We need a cover that holds the front bearing of a servo drive and keeps dirt out round the shaft, to IP41. Measure from the front plane of the drive's register, which the cover and its screws must not pass, because the machine may lie right against it.

The cast shield has a 36.3 mm recess with its floor at 4.2 mm, then a 26 mm bore. The bearing's outer ring, 26 mm across, has its face at 5.6 mm. Three M2.5 threads lie in the recess floor on a 30.5 mm circle at 30, 150 and 270°.

The shaft turns at up to 4,300 rpm and is 10 mm in diameter from 1.9 mm rearward. A circlip on it lies between 4.6 and 5.6 mm and sweeps a radius of 8.3 mm. The shaft can push the outer ring forward with 140 N. Make 5,000 a year.

Everything that matters here is round and concentric, so the cover is turned from 11SMnPb30 bar and blackened. Only the screw seats need the mill.

A 25.9 mm spigot reaches 5.6 mm back and presses on the outer ring. The rim is 4 mm thick and stops 0.2 mm short of the recess floor, so the screws clamp the ring. They share 140 N, about 47 N each.

A contact seal would add drag, and IP41 does not need one. A 10.6 mm bore runs 0.3 mm clear of the shaft over a length of 1.7 mm. Behind it, a 21 mm room clears the circlip.

Three notches, 6 mm wide and 2.5 mm deep, sink the M2.5 cap heads flush with the front. They leave 1.5 mm of steel under each head.

CAD program (build123d, mm):

```python
"""Bearing cover."""

from math import cos, radians, sin
from build123d import *

LEAD = 0.4  # lead-in chamfers
CLEARANCE = {2.5: 2.9, 3: 3.4, 4: 4.5}
COLLAR_H = 1.6
SEAM = 0.3
FRONT_BEARING, FRONT_BEARING_Y = (10, 26, 8), 4  # 6000
COVER_D, COVER_T = 36, 4
COVER_PCD = 30.5
COVER_NOTCH = 6
COVER_NOTCH_DEPTH = 2.5
COVER_MOUTH_D, COVER_MOUTH_DEPTH = 13, 1.5
COVER_GAP_D, COVER_ROOM_D, COVER_ROOM_Z = 10.6, 21, 3.6  # running gap, IP41
DOWN = (Align.CENTER, Align.CENTER, Align.MAX)


def polar(r, angle):
    return r * cos(radians(angle)), r * sin(radians(angle))


THIRDS = (30, 150, 270)
COVER_SCREWS = [polar(COVER_PCD / 2, a) for a in THIRDS]


def anticlockwise(points):
    area = sum(a[0] * b[1] - a[1] * b[0] for a, b in zip(points, [*points[1:], points[0]]))
    return list(points if area > 0 else points[::-1])


def outline(points, plane=Plane.XY):
    """A polygon; a third number rounds that corner."""
    with BuildSketch(plane) as sketch:
        Polygon(*[p[:2] for p in anticlockwise(points)], align=None)
        for x, y, radius in (p for p in points if len(p) > 2):
            fillet(sketch.vertices().sort_by_distance((x, y, 0))[0], radius)
    return sketch.sketch


def section(*points):
    """Half a section (radius, z), to be revolved."""
    return outline(points, Plane.XZ)


def drilled(d, depth):
    Cylinder(d / 2, depth, align=DOWN, mode=Mode.SUBTRACT)


def from_front(z, points):
    return Locations(*[Pos(x, y, z) * Rot(180, 0, 0) for x, y in points])


COVER_SPIGOT_D, COVER_L = FRONT_BEARING[1] - 0.1, FRONT_BEARING_Y + COLLAR_H

rim, spigot = COVER_D / 2, COVER_SPIGOT_D / 2
with BuildPart() as cover:
    revolve(section((COVER_MOUTH_D / 2, 0), (rim - SEAM, 0), (rim, SEAM), (rim, COVER_T), (spigot, COVER_T), (spigot, COVER_L - LEAD), (spigot - LEAD, COVER_L),
                    (COVER_ROOM_D / 2, COVER_L), (COVER_ROOM_D / 2, COVER_ROOM_Z), (COVER_GAP_D / 2, COVER_ROOM_Z), (COVER_GAP_D / 2, COVER_MOUTH_DEPTH),
                    (COVER_MOUTH_D / 2, COVER_MOUTH_DEPTH)), Axis.Z)
    with BuildSketch():
        with PolarLocations(COVER_PCD / 2 + COVER_NOTCH / 2, 3, THIRDS[0]):
            SlotCenterToCenter(COVER_NOTCH, COVER_NOTCH)
    extrude(amount=COVER_NOTCH_DEPTH, mode=Mode.SUBTRACT)
    with from_front(0, COVER_SCREWS):
        drilled(CLEARANCE[2.5], COVER_T)

result = cover.part
```
